- Leads rice leaves past the top of a plastic crop guide that moves through the field ahead of a track.
- Stands on the guide's flat top in two upright holes, 7 mm wide and 31 deep, 145 mm apart along the direction of travel.
- A 2.5 mm cross pin reaches each hole from the side, 20 mm below the top face.
- It should guide leaves to at least 50 mm above that face, with nothing they can catch on.
- Worst load: a 100 N sideways snag at its top.
- Always wet; rubbed by leaves and grit.
- Number needed: 80 a year.

Leaves slide over a round rod without catching, so a single bent piece of 6 mm rod does the job. Stainless 304 needs no coating that leaves and grit could rub off.

The hoop rises 58 mm above the guide. A 100 N snag at the middle of the top, shared by two legs at a lever of 55 mm, gives 2,750 N mm a leg and 130 MPa in the rod. Near a corner, one leg takes nearly all of it: up to 5,500 N mm and 259 MPa, above the 210 MPa or so at which annealed 304 yields. The rod must therefore be ordered cold-drawn, with a yield strength of at least 350 MPa.

Both upper corners have a 14 mm bend radius on the rod's middle line, so leaves glide round them.

The legs go 30 mm into the 31 mm holes. With 1 mm of clearance on the diameter, they still enter when bending leaves them up to 1 mm off their distance. A 2.5 mm hole through each leg, drilled in a jig 20 mm below the guide's top, takes the pin that holds it down.

The part in CadQuery (millimetres):

```python
"""Shoe hoop."""

import cadquery as cq

HOOP_Y = (85, 230)
HOOP_HIGH = 58
HOOP_D = 6
HOOP_BEND = 14
HOOP_SUNK = 30
HOOP_PIN, HOOP_PIN_DOWN = (2.5, 16), 20  # a spring pin through each leg

top = HOOP_HIGH - HOOP_D / 2
path = (
    cq.Workplane("YZ")
    .moveTo(HOOP_Y[0], -HOOP_SUNK)
    .lineTo(HOOP_Y[0], top - HOOP_BEND)
    .tangentArcPoint((HOOP_Y[0] + HOOP_BEND, top), relative=False)
    .lineTo(HOOP_Y[1] - HOOP_BEND, top)
    .tangentArcPoint((HOOP_Y[1], top - HOOP_BEND), relative=False)
    .lineTo(HOOP_Y[1], -HOOP_SUNK)
)
hoop = cq.Workplane("XY", origin=(0, HOOP_Y[0], -HOOP_SUNK)).circle(HOOP_D / 2).sweep(path)

pins = (
    cq.Workplane("YZ")
    .pushPoints([(y, -HOOP_PIN_DOWN) for y in HOOP_Y])
    .circle(HOOP_PIN[0] / 2)
    .extrude(HOOP_D, both=True)
)

result = hoop.cut(pins)
```
